- The fixed bearing on which a pool robot's wheel turns; it also keeps the wheel on.
- Lengths from the inner end of the wheel's bore.
- Wheel: PP, bore 26.3 mm at its outer end and slightly narrower inward, 32 mm long, with a 1.2 mm chamfer round its outer end.
- Frame: PP-GF30, a spigot 21 mm across at its root and 20.3 mm at its end, ending at 32.3 with a 1.2 mm chamfer, with two opposite keyways 3 mm wide and 1.7 mm deep across its rim, from radius 6.7 mm outward, and a pilot for one 4.2 mm screw in its end.
- A cap covers the hub: free space to radius 31 mm and to 41 mm.
- Up to 260 N across the bearing from track and gear, at 27 rpm, both ways, in water with sand.
- It must not turn on the spigot.
- 80,000 a year.

PP on PP would gall, so a sleeve of acetal goes between wheel and spigot. At 260 N the pressure is 260/(26 x 32) = 0.3 MPa, at under 0.04 m/s, which is easy for acetal in water.

The sleeve is 26 mm outside at the flange and 21.2 mm inside at its inner end. Its bore narrows outward with the spigot, so its wall grows from 2.1 mm at the inner end to 2.7 mm at the flange. Its outside tapers by 0.6 degrees with the wheel's bore, which keeps the play even.

The outer end is closed by a disc 34 mm across and 2.5 mm thick. One screw clamps it on the spigot's end, and its rim stands 0.3 mm clear of the wheel, so tightening the screw can't pinch the wheel. Two keys, 2.8 mm wide and 1.5 mm deep, drop into the keyways and stop the bush from turning and loosening its screw. It is injection moulded, parted under the flange, with no slides.

CAD program (CadQuery, mm):

```python
"""Wheel bush. Keyed on the frame's spigot; its flange keeps the wheel on."""

import cadquery as cq
from math import radians, tan

SIDES = (-1, 1)
DRAFT = 0.6  # degrees, on the sleeve's outside and in its bore
SKIN = 2.5  # thickness of the flange
PLAY = 0.3  # between mouldings that slip together or run in water
SKIN_R = 1.2
LARGE = (4.2, 3.3, 8.6, 4.6)
POCKET_Z = 32
BUSH_D, BUSH_FLANGE, SPIGOT_D, KEY_W = 26, 34, 21, 3


def slope(height, angle=DRAFT):
    return height * tan(radians(angle))


def block(origin, width, length, height, draft=DRAFT):
    """A drafted block that hangs down from the origin."""
    less = slope(height, draft)
    return (
        cq.Workplane("XY", origin=origin)
        .rect(width, length)
        .workplane(offset=-height)
        .rect(width - 2 * less, length - 2 * less)
        .loft(ruled=True)
    )


r, bore, end = BUSH_D / 2, SPIGOT_D / 2 + 0.1, POCKET_Z + PLAY
bush = (
    cq.Workplane("XZ")
    .polyline([
        (bore, 0.7),
        (bore + 0.7, 0),
        (r - 0.8, 0),
        (r - slope(end), 0.5),
        (r, end),
        (BUSH_FLANGE / 2, end),
        (BUSH_FLANGE / 2, end + SKIN),
        (LARGE[3] / 2, end + SKIN),
        (LARGE[3] / 2, end),
        (bore - slope(end), end),
    ])
    .close()
    .revolve(360, (0, 0, 0), (0, 1, 0))
)

# the corners between the sleeve and the flange, outside and in the bore
bush = (
    bush.edges("%CIRCLE")
    .filter(lambda e: abs(e.Center().z - end) < 0.01 and bore - 1 < e.radius() < r + 1)
    .fillet(SKIN_R)
)

for s in SIDES:
    bush = bush.union(block((s * (SPIGOT_D / 2 - 1.5), 0, end), 4, KEY_W - 0.2, 1.5, 3))

result = bush
```
